The crankshaft of a nail machine has a ball bearing next to its flywheel. The shaft's own shoulder is too low for that bearing, so a separate part must support it. Datum: the shoulder's face, counting outward to the flywheel.

- Shaft: 55.02 mm at the bearing, 60 mm behind the shoulder. A gear with a 60 mm bore has to pass over it, so the shoulder can't grow.
- Bearing 6311: 55 × 120 × 29 mm, corners of 2 mm, inner ring 75.8 mm outside, with seals beyond that.
- Housing: its seat runs from 1.5 to 39.5 mm. The bearing should lie in the middle, so that its outer ring can float both ways.
- Clamping: two M10 screws in the shaft's end press flywheel, bearing and this part against the shoulder with up to 50 kN.
- It turns with the shaft at 763 rpm, and is slid on by hand.
- Yearly need: 120.

The shoulder stands 2.5 mm above the seat, and the bearing's corner takes 2 mm of that. Only 0.5 mm of flat face would be left to carry the clamping force. A loose ring, added once the gear is on, supplies the missing height.

At 68 mm outside, less its 0.5 mm chamfer, the ring supports 4 mm of the bearing's face. It still ends 3.9 mm inside the edge of the inner ring, and so can't touch the seal.

Its thickness of 6 mm puts the bearing between 6 and 35 mm, which leaves 4.5 mm of seat at each end. The bore of 55.1 mm slides over the shaft.

The ring rests on the shoulder with about 440 mm², so 50 kN press on it with 114 N/mm². C45 bears that without hardening. It is turned from tube, which wastes little metal, and faced to length.

The model, in CadQuery:

```python
"""Abutment ring. The shoulder that a 6311 needs; the crank's own is kept low, so that the gear passes over it."""

import cadquery as cq

PLAY = 0.05  # on each side, so that the ring slides on by hand
FLYWHEEL_SEAT_D = 55
ABUTMENT_D, ABUTMENT_T = 68, 6

od = ABUTMENT_D
bore = FLYWHEEL_SEAT_D + 2 * PLAY
length = ABUTMENT_T
edge = 0.5

result = (
    cq.Workplane("XY")
    .circle(od / 2)
    .extrude(length)
    .faces("<Z or >Z")
    .edges()
    .chamfer(edge)
    .faces(">Z")
    .workplane()
    .hole(bore)
)
```
